This plate carries the pivots of a switch's spring drive. Datum: main shaft, x right, z up, from the front.

- Main bearing: 28 mm spigot at (0, 0), M5 screws at (-15.9, ±15.9)
- M8 columns: (10, 110), (-45, 157), (-155, -172), (35, -74)
- Rocker pin, M12: (-7, 85)
- Twice, the second set turned half round about (-100, 0): 23 mm shaft bush (-100, -142); M12 buffer pins (-155.5, -102.2), (-33.1, -74.5); M12 pawl pin (-52.2, -107.7); M8 spring post (-57, -173)
- M5 posts in front, screwed from behind: (-30, 177), (-145, 80), (-38, -194), (-60, 56), (-60, -34), (-25, -120)
- M5 bracket screws from the front: (-156, -30), (-156, 25)
- M8 earthing bolt: (-20, -145)

Levers move 3.5 mm behind. Buffer pins seat on 73 mm² and take 4 kN (estimated 6 J over 3 mm), 8.3 mm behind. Indoors; 1,500 yearly.

All pivots sit in one flat plate, so a single laser cut sets their distances. The plate is S355, 4.76 mm thick and 278 x 428 mm overall, zinc plated.

Only the holes that locate bearings are reamed: two at 23 mm for the shaft bushes and one at 28 mm for the main bearing. The M12 pins get 12.2 mm holes and the spring posts 8.2 mm, close enough to place them. The columns have 9 mm holes, which let the bolts find their threads.

Levers pass 3.5 mm behind the plate, so the six post screws are countersunk from the rear and lie flush. The bearing and bracket screws come from the front into M5 threads, about six turns in this thickness.

The buffer pins press hardest. A 10 kN clamp on their 73 mm² shoulders is already 137 MPa. The 4 kN blow, 8.3 mm behind, tilts the pin with 33 N m and adds about 145 MPa at the shoulder's edge: 282 MPa, under the 355 MPa at which S355 yields. It also just lifts the opposite edge, so the pins need a 12 kN clamp, which keeps them seated and makes 309 MPa.

The stepped outline and sixteen further holes serve no joint listed here.

The model, in CadQuery:

```python
"""Front plate, drawn flat: x and y are the brief's x and z, and z runs forward from the rear face."""

import math

import cadquery as cq

AXIS_Z = 242
FRONT_T = 4.76
CLEAR = {4: 4.1, 5: 5.5, 6: 6.4, 8: 9, 10: 11, 12: 13}


def turned(vector, angle):
    a = math.radians(angle)
    return cq.Vector(vector.x * math.cos(a) - vector.y * math.sin(a),
                     vector.x * math.sin(a) + vector.y * math.cos(a))


def polar(radius, angle):
    return turned(cq.Vector(radius, 0), angle)


STUDS = [(35, -74), (37, 37), (-70, -74), (-112, 35)]
PILLARS = [(10, 110), (-45, 157), (-155, -172)]
POSTS = [(-30, 177), (-145, 80), (-38, -194)]
GUIDES = [(-60, 56), (-60, -34), (-25, -120)]  # two guide a sliding part in front of the plate; the third carries nothing here
BOND = (-20, -145)  # earthing bolt for the cubicle's door
SINK_D = 11.2  # ISO 10642 M5
BEARING_SCREWS = [polar(22.5, 135), polar(22.5, 225)]
BEARING_SEAT = 28
MIDDLE = cq.Vector(-100, 0)
SHAFT_Z = 142
BUSH_D = 23
SIDES = (0, 180)
SHAFTS = [MIDDLE + polar(SHAFT_Z, side - 90) for side in SIDES]
TRIGGER_TURN = 45
TRIGGER_W = 32
STOP_R = (58, 88)
BUFFER_D = 40
PAWL_R = 50
PAWL_D = 24
OVERTRAVEL = 3
PAWL_ANCHORS = (cq.Vector(43, -31), cq.Vector(55, 0))
TRIGGER_A = 90 + TRIGGER_TURN / 2
ROCKER_AT = cq.Vector(-7, 85)
STOPS = [at + turned(cq.Vector(radius, way * (TRIGGER_W + BUFFER_D) / 2), TRIGGER_A - turn + side)
         for radius, way, turn in zip(STOP_R, (1, -1), (0, TRIGGER_TURN)) for at, side in zip(SHAFTS, SIDES)]
PAWL_AT = turned(cq.Vector(PAWL_R, -(TRIGGER_W + PAWL_D) / 2 - OVERTRAVEL), TRIGGER_A - TRIGGER_TURN)
PAWL_PINS = [at + turned(PAWL_AT, side) for at, side in zip(SHAFTS, SIDES)]
ROD_X = -156
BRACKET_SCREWS = (-30, 25)
FRONT_EDGE = [(-171, -205, 8), (-145, -AXIS_Z, 8), (-19, -AXIS_Z, 3), (-19, -195, 4), (9, -195, 4), (9, -AXIS_Z, 3), (66, -AXIS_Z, 3), (66, -181, 4),
              (95, -181, 12), (95, -111, 14), (47, -111, 12), (47, 186, 13), (-171, 186, 6),
              (-171, 102, 6), (-183, 90, 10), (-183, 59, 10), (-171, 47, 6)]
FRONT_HOLES = [(70, -143, 34), (-102, 85, 34), (-160, 177, 6), (-160, 163, 5), (-120, 175, 6), (-19, 170, 5), (10, 170, 7), (34, 165, 11), (33, 126, 5), (33, 113, 12),
               (31, 43, 12), (-2, 64, 6), (36, -30, 6), (36, -99, 7), (33, -197, 5), (18, -224, 5)]


def sized(places, d):
    return [(cq.Vector(at).x, cq.Vector(at).y, d) for at in places]


def plate(corners, thickness, holes=()):
    """A polygonal plate; a corner's third number rounds it."""
    part = (
        cq.Workplane("XY", origin=(0, 0, thickness))
        .polyline([corner[:2] for corner in corners])
        .close()
        .extrude(-thickness)
    )
    for x, y, radius in corners:
        part = part.edges(cq.selectors.NearestToPointSelector((x, y, thickness / 2))).fillet(radius)
    for x, y, d in holes:
        part = part.pushPoints([(x, y)]).hole(d)
    return part


FRAME_PINS = [*STOPS, ROCKER_AT, *PAWL_PINS]
FRONT_TAPS = [*BEARING_SCREWS, *[(ROD_X, z) for z in BRACKET_SCREWS]]
SPRING_POSTS = [place + turned(PAWL_ANCHORS[0], side) for place, side in zip(SHAFTS, SIDES)]


def front_blank():
    return plate(FRONT_EDGE, FRONT_T, [*FRONT_HOLES, *sized([*PILLARS, STUDS[0], BOND], CLEAR[8]), *sized(SPRING_POSTS, 8.2), *sized(FRAME_PINS, 12.2),
                                       *sized(POSTS + GUIDES, CLEAR[5]), *sized(FRONT_TAPS, 5), *sized(SHAFTS, BUSH_D), (0, 0, BEARING_SEAT)])


sink = cq.Solid.makeCone(SINK_D / 2, 0, SINK_D / 2)
sinks = cq.Workplane("XY").pushPoints(POSTS + GUIDES).eachpoint(lambda loc: sink.moved(loc))

result = front_blank().cut(sinks)
```
